Fills a 2.5 mm layer of an ankle cuff's lock case, between a cover plate and a thin partition. Datum: the bow's pivot, Y toward the tether.

- Over the lock, the cover plates span x −34 to 35, up to y 107.5; stay inside their outline.
- Bow teeth sweep radius 85.5.
- Pawl: round heel, radius 2.8, at (−18.5, 89.8); neck from y 88.3 to 91.3, then from x −14 a body up to y 96.55. Its toe, radius 38.8 about the heel, lies 7 to 9° below it and pushes 550 N toward +X. It lifts 4°. Without the bow it must rest 0.6° low, on a finger whose underside is at y 87.6, x 20 to 21.6.
- Lock bar: x −15 to 22, y 97.35 to 98.95, sliding 3.2 mm toward +X; a 1.8 mm peg enters behind it.
- Key bit sweeps 3.9 mm about (16.5, 92.5).
- Swivel: neck 5.6 mm; foot 8 mm wide, y 102.25 to 104.75, pulling up to 1,110 N outward.
- Rivets 2.5 mm at (±10, 103.5), (±26, 88).

Damp, oiled. 80,000 a year.

Three hard-worked faces set the material: the heel's socket, the toe's wall and the lips over the swivel's foot. The plate is 16MnCr5 strip, 2.5 mm thick, pierced and blanked in one die, then case hardened and nickel plated.

The outline follows the cover plates. The inside is open toward the bow and starts at radius 86.2 mm, 0.7 mm clear of the teeth.

The socket has 0.15 mm of play round the heel. The toe's wall is an arc about the heel's centre, also 0.15 mm off, so the toe keeps its gap as the pawl lifts. On top of that wall, a ledge at y 87.2 catches the finger after 0.4 mm, which is 0.6° at that reach.

The channel for bar and peg is 2.5 mm high, up to y 99. The swivel's slot narrows from 8.5 to 5.9 mm, and its lips are 2.6 mm high. If the foot's pull all goes to the rivets, they see 1,110 / (4 × 4.9) = 57 MPa.

The part in FreeCAD (millimetres):

```python
"""Spacer."""

import FreeCAD as App
import Part
from FreeCAD import Vector
from math import cos, radians, sin, tan

SPACER_T = 2.5
PLAY = 0.15
INSIDE_R, ARM_W = 35, 14
OUTSIDE_R, MIDDLE_R = INSIDE_R + ARM_W, INSIDE_R + ARM_W / 2
ARM_ANGLE = 97.5
TOP, FLANK_ANGLE, THROAT_RUN, THROAT_R = 107.5, 143, 18.5, 85
CASE = [(-31.6, 88.4, 25), (-30.2, 107.2, 6), (-18.5, 105.6, 22), (-11, TOP, 12), (11, TOP, 12), (18.5, 105.6, 22),
        (30.6, 107.2, 6.5), (31.3, 92, 25), (36.3, 79.3, 7.3), (29.8, 72.6, 7.3)]
SWIVEL_Y, WINDOW, CORNER_R = 103.5, (8.5, 2.8), 0.5
RIVETS = [(side * x, y) for x, y in ((10, SWIVEL_Y), (26, 88)) for side in (-1, 1)]
RIVET_D = 2.5
RIVET_PLAY = 0.1
SLOT_AT, SLOT = (-14.5, 98), (5.5, 3)
FRAME_R = 86.2
FRAME_END = -34
ROOF, CHANNEL_H = 99, 2.5
HEEL_AT, HEEL_R, TOE_R = (-18.5, 89.8), 2.8, 38.8
UPPER_LIP, LOWER_LIP_X, LEDGE = (-15, 92.1), -16.1, (21.9, 87.2)
NECK_TOP = 91.3
BAR_X = -15
BAR_L = 37
TRAVEL = 3.2
NECK_D = 5.6


def polar(r, angle, about=Vector(0, 0, 0)):
    return about + Vector(r * cos(radians(angle)), r * sin(radians(angle)), 0)


ARM_AT = polar(MIDDLE_R, ARM_ANGLE)


def sharp(body):
    """The upright edges of a body that are not yet round."""

    def is_upright(edge):
        return abs(edge.tangentAt(edge.FirstParameter).z) > 0.99

    def is_sharp(edge):
        a, b = (face.normalAt(*face.Surface.parameter(edge.CenterOfMass))
                for face in body.ancestorsOfType(edge, Part.Face))
        return a.getAngle(b) > radians(20)

    return [edge for edge in body.Edges if is_upright(edge) and is_sharp(edge)]


def block(x, y, width, height):
    """A block with its low corner at x, y, thick enough to cut the plate."""
    return Part.makeBox(width, height, 2 * SPACER_T, Vector(x, y, -SPACER_T))


def disc(r, at=(0, 0)):
    return Part.makeCylinder(r, 2 * SPACER_T, Vector(at[0], at[1], -SPACER_T))


def cheek_outline():
    flank, throat = polar(OUTSIDE_R, FLANK_ANGLE, ARM_AT), polar(INSIDE_R, ARM_ANGLE, ARM_AT)
    bend = polar(THROAT_RUN, ARM_ANGLE - 90, throat)
    corners = [*CASE, (bend.x, bend.y, THROAT_R)]
    points = [flank, *(Vector(x, y, 0) for x, y, r in corners), throat]
    edges = []
    last = flank
    for before, at, after, corner in zip(points, points[1:], points[2:], corners):
        a, b = (before - at).normalize(), (after - at).normalize()
        r, half = corner[2], a.getAngle(b) / 2
        run = r / tan(half)
        start, end = at + a * run, at + b * run
        middle = at + (a + b).normalize() * (r / sin(half) - r)
        edges += [Part.LineSegment(last, start).toShape(), Part.Arc(start, middle, end).toShape()]
        last = end
    edges.append(Part.LineSegment(last, throat).toShape())

    inner, outer = polar(ARM_W / 2, ARM_ANGLE), polar(ARM_W / 2, ARM_ANGLE + 180)
    for start, middle, end in (
        (throat, polar(INSIDE_R, ARM_ANGLE + 90, ARM_AT), inner),
        (inner, polar(ARM_W / 2, ARM_ANGLE - 90), outer),
        (outer, polar(OUTSIDE_R, (FLANK_ANGLE + ARM_ANGLE + 180) / 2, ARM_AT), flank),
    ):
        edges.append(Part.Arc(start, middle, end).toShape())
    return Part.Wire(edges)


def frame_plate(inner_r, room, mouth):
    """The wall round the lock, flush with the cheeks and open toward the bow."""
    frame = Part.Face(cheek_outline()).extrude(Vector(0, 0, SPACER_T)).translated(Vector(0, 0, -SPACER_T / 2))
    frame = frame.common(block(FRAME_END, 0, 2 * OUTSIDE_R, 2 * TOP))
    frame = frame.cut(disc(inner_r)).cut(room)
    # slot for the swivel's foot and neck
    frame = frame.cut(block(-WINDOW[0] / 2, SWIVEL_Y - WINDOW[1] / 2, *WINDOW))
    frame = frame.cut(block(-mouth / 2, SWIVEL_Y, mouth, TOP)).removeSplitter()
    frame = frame.makeFillet(CORNER_R, sharp(frame))
    for at in RIVETS:
        frame = frame.cut(disc((RIVET_D + RIVET_PLAY) / 2, at))
    return frame


def spacer_blank():
    """Its room has a socket for the pawl's heel, a wall that the toe butts under load, a ledge on top of it, and a channel for bar and peg."""
    floor, (x, y), peg = ROOF - CHANNEL_H, HEEL_AT, SLOT_AT[0] - SLOT[0] / 2
    corners = [(TOE_R, 0), (TOE_R, floor), (UPPER_LIP[0], floor), UPPER_LIP, (x, NECK_TOP + 2 * PLAY),
               (LOWER_LIP_X, y), (LOWER_LIP_X, 0), (TOE_R, 0)]
    outline = Part.makePolygon([Vector(px, py, -SPACER_T) for px, py in corners])
    room = Part.Face(outline).extrude(Vector(0, 0, 2 * SPACER_T))
    room = room.common(disc(TOE_R + PLAY, HEEL_AT))
    room = room.fuse(disc(HEEL_R + PLAY, HEEL_AT))
    room = room.fuse(block(0, LEDGE[1], LEDGE[0], floor - LEDGE[1]))
    room = room.fuse(block(peg, floor, BAR_X + BAR_L + TRAVEL - peg, CHANNEL_H)).removeSplitter()
    return frame_plate(FRAME_R, room, NECK_D + 2 * PLAY)


result = spacer_blank()
Part.show(result)
```
